White armour wraps the left thigh of a toy robot in two halves, and this is the half that faces the other leg. Origin: the hip, on the leg's middle plane; x outward, y backward, z up.

It has to fit:
- the thigh's core, whose side is at x = -14.5, with 7.7 mm holes at z = -38 and -65 on its centre line;
- two moving links inside the core, which come within 5.8 mm of that line;
- trim that reaches x = -17.6 at the side and y = -18.8 in front;
- the shin, whose inner side lies between x = -19.5 and -26, reaches up to about z = -80 and rocks as the leg swings;
- the outer half, which it meets at x = 0, both in front of the thigh and inside the core;
- the robot's middle, about 35 mm away, which it must not cross.

It should look closed from the front and side, show no screws from outside, and stay on when the toy is dropped from 850 mm. Quantity: 100,000 a year.

Each half could be screwed to the core, but that needs twice the screws. Here the two halves are screwed to each other through the core. Two bosses, 7.2 mm across at the tip, pass through its holes and meet the outer half at the middle plane. They clear the moving links by about 2 mm. Shoulders 10 mm across stop 0.05 mm from the core's side and keep the cover from rocking.

The screws enter from this half, so their heads lie between the legs, deep in 4.9 mm wells.

The shell is ABS with a 1.7 mm wall, moulded with the parting along its inner face. Its side lies at x = -23.6, clear of the trim and well short of the other leg. A corner of 12 mm radius carries it round to an apron in front, which passes just ahead of the trim. The outline, which drops from the side panel to the lower apron, is styling, except for the lower edge of the side and corner. That edge follows the top of the shin, and clears it by only about 2 mm when the leg is fully back.

CAD program (CadQuery, mm):

```python
"""Left thigh cover inner."""

import cadquery as cq

WALL = 1.7
DRAFT = 1
RIB_DRAFT = 0.6
PASS = 2.6
WELL = 4.9
WELL_BOSS = 7.2
SEAT = 2
CORE_X = 14.5
COVER_SCREWS = [(0, -38), (0, -65)]
COVER_X, APRON_Y = 23.6, -22.5
COVER_OUTLINE = [(15, -75, 4), (16, -22, 8.5), (-3, -22, 9.5), (-16, -54, 5), (-30, -58.5, 0), (-30, -93, 0), (-18, -89, 3), (-10, -78, 5)]


def outline(corners):
    """A closed sketch round corners (u, v, radius)."""
    points = [(u, v) for u, v, _ in corners]
    sketch = cq.Sketch().polygon(points + points[:1])
    for u, v, radius in corners:
        if radius:
            sketch = sketch.reset().vertices(cq.selectors.NearestToPointSelector((u, v, 0))).fillet(radius)
    return sketch.reset()


def post(tip, root, d):
    """Round posts at the screws, d across at the tip, that widen toward the root."""
    return (
        cq.Workplane("YZ", origin=(tip, 0, 0))
        .pushPoints(COVER_SCREWS)
        .circle(d / 2)
        .extrude(root - tip, taper=-RIB_DRAFT)
    )


# The bent wall, open toward the parting plane and at both ends
wall = (
    cq.Workplane("XY", origin=(0, 0, -100))
    .polyline([(-4, 30), (-4, APRON_Y - 0.33), (COVER_X, APRON_Y + 1.9), (COVER_X, 30)])
    .close()
    .extrude(90)
    .edges("|Z and >X")
    .edges("<Y")
    .fillet(12)
    .faces("<X or >Y or |Z")
    .shell(-WALL)
)

# Bosses round the screw wells, rooted in the wall
root = COVER_X - WALL / 2
cover = wall.union(post(0, root, WELL_BOSS)).union(post(CORE_X + 0.05, root, 10))

# The drafted outline, seen from the side
cover = cover.intersect(cq.Workplane("YZ").placeSketch(outline(COVER_OUTLINE)).extrude(30, taper=DRAFT))

# Counterbores from outside that seat the screw's head just short of the parting plane
cover = cover.cut(cq.Workplane("YZ", origin=(-1, 0, 0)).pushPoints(COVER_SCREWS).circle(PASS / 2).extrude(SEAT + 1))
cover = cover.cut(post(SEAT, 30, WELL))

result = cover.mirror("YZ")
```
